Wafer boxes and circuit boards stand on these shelves in a nitrogen cabinet.

- Usable area at least 700 x 400 mm, flat; 100 kg evenly spread.
- Comes out whole and level through an opening 838 mm wide.
- Room: 847 mm between side uprights, 494 mm from rear uprights to door locks.
- Rests on seven clips, 11.4 mm wide: three at the rear, at the middle and 320 mm to each side, and two on each side, 137 and 472 mm ahead of the rear uprights. They support a strip 8 to 26 mm from the uprights; a 4 mm nib behind it must find an edge.
- A stiffening rib is fixed below, side to side at mid-depth. It is 64 mm wide, 18.2 mm high and 824 mm long, and takes half the load.
- About 50 L/min of gas must sink through.
- 1,500 a year.

I fold the shelf from 0.91 mm sheet of 304 as an upturned tray, 832 x 482 mm. The width leaves 3 mm on each side in the opening.

The walls are 20 mm high, with 18 mm lips turned inward. The lips rest on the clips and give the nibs an edge to catch. They also stiffen the rim. The front edge carries a quarter of the load, 245 N over 832 mm, which is 25 N·m. Counting wall, lip and 18 mm of the top, its section of 340 mm³ sees 75 MPa.

The front and rear lips stop 60 mm short of the corners, so that the punch can get in for the last two bends. They still reach 356 mm from the middle, past the rear clips at 320 mm.

Sixty holes of 10 mm let the gas down at 0.18 m/s for 50 L/min. Their 80 mm pitch leaves a plain band 70 mm wide at mid-depth, where the 64 mm rib is spot welded.

The blank is laser-cut, and the shelf is passivated after welding.

The part in build123d (millimetres):

```python
"""Shelf, drawn upside down: its top face lies on z = 0 and its lips are uppermost."""

from build123d import *

T = 1.21
SHELF_T = 0.91
PUNCH_ROOM = 60
SHELF_W = 832
SHELF_D = 482
SHELF_H = 20
SHELF_LIP = 18
VENT_D, VENT_PITCH, VENTS = 10, 80, (10, 6)


def folded(points, t=T, r=None):
    """The section of a sheet that is bent along this middle line."""
    with BuildSketch() as section:
        with BuildLine():
            FilletPolyline(points, radius=(r or t) + t / 2)
        trace(line_width=t)
    return section.sketch


def channel(width, depth, lip=0, t=T, r=None):
    """A channel on its back; a positive lip turns inward, a negative one outward."""
    x, y = (width - t) / 2, depth - t / 2
    leg = [(x, t / 2), (x, y), (width / 2 - lip, y)] if lip else [(x, t / 2), (x, depth)]
    return folded([(-u, v) for u, v in reversed(leg)] + leg, t, r)


def pan(width, height, depth, lips=(0, 0), t=T, r=None):
    """A tray on its back with closed, relieved corners. Lips along x stop short, to let the last two bends' punch in."""
    bend = (r or t) + t
    with BuildPart() as p:
        for plane, across, along, lip in zip((Plane.YZ, Plane.XZ), (height, width), (width, height), lips):
            with BuildSketch(plane):
                add(channel(across, depth, lip, t, r))
            extrude(amount=along / 2 - bend, both=True)
            with BuildSketch(plane):
                add(channel(across, depth, lip, t, r))
                Rectangle(2 * across, 2 * bend, mode=Mode.SUBTRACT)
            extrude(amount=along / 2 - t - 0.2, both=True)
            if lip and plane == Plane.YZ:
                with Locations((0, 0, depth)), GridLocations(width, 0, 2, 1):
                    Box(2 * PUNCH_ROOM, height, 2 * bend, mode=Mode.SUBTRACT)
    return p.part


with BuildPart() as p:
    add(pan(SHELF_W, SHELF_D, SHELF_H, (SHELF_LIP, SHELF_LIP), SHELF_T))
    with BuildSketch(), GridLocations(VENT_PITCH, VENT_PITCH, *VENTS):
        Circle(VENT_D / 2)
    extrude(amount=SHELF_T, mode=Mode.SUBTRACT)

result = p.part
```
